In each forearm of a small robot a hobby servo drives the elbow. Its lower mounting lug lies open at the front of the arm and needs a piece that covers it and presses it down evenly.

Datum: midway between the lug's two screws, on the lug's face; x points away from the servo's case, y across it.

- Lug: 18 mm wide, 2.5 thick, ending at x = 2.5, with 4.5 mm holes at y = ±5.
- A rib on the lug, 1.8 wide and 2.5 high, runs from the case to x = -0.75 at y = 0.
- Room: x from -4.25 (the case) to 2.8 (the pocket's end), and 20.6 mm across.
- Screws: 3.5 mm tapping screws into the arm below.
- The servo stalls at 1.08 N m; its two lugs' holes are 49 mm apart.

Two are needed a year.

At stall each lug is pushed sideways with 1.08 / 0.049 = 22 N. The lug's holes are 1 mm wider than the screws, so a firm, even grip is what keeps the servo from shifting.

The clamp is a flat PETG plate, 6.7 x 20 mm, that covers nearly the whole lug. It is 2.5 mm thick, the height of the lug's rib, so both finish level. A slot 2.4 mm wide lets the rib through with 0.3 mm at each side; without it the plate would rock on the rib.

Its own holes are 3.8 mm, closer to the screws than the lug's, so the plate stays in place. It keeps 0.35 mm off the servo's case, but its other end just meets the pocket's end and may need a touch of a file. It is printed lying flat, without supports.

CAD program (CadQuery, mm):

```python
"""Servo clamp. Covers the elbow servo's lower lug; its origin is between the two screws."""

import cadquery as cq

CASE_W = 20
SERVO_HOLES = [(x, y) for x in (-14.5, 34.5) for y in (-5, 5)]


def slab(x, y, z):
    """A box between the given pairs of coordinates."""
    return (
        cq.Workplane("XY")
        .box(x[1] - x[0], y[1] - y[0], z[1] - z[0], centered=False)
        .translate((x[0], y[0], z[0]))
    )


def both(half):
    return (-half, half)


screws = (
    cq.Workplane("XY")
    .pushPoints([(0, y) for _, y in SERVO_HOLES[:2]])
    .circle(3.8 / 2)
    .extrude(3)
)

clamp = (
    slab((-3.9, 2.8), both(CASE_W / 2), (0, 2.5))
    .cut(slab((-3.9, -0.5), both(1.2), (0, 2.5)))  # the lug's rib
    .cut(screws)
)

result = clamp
```
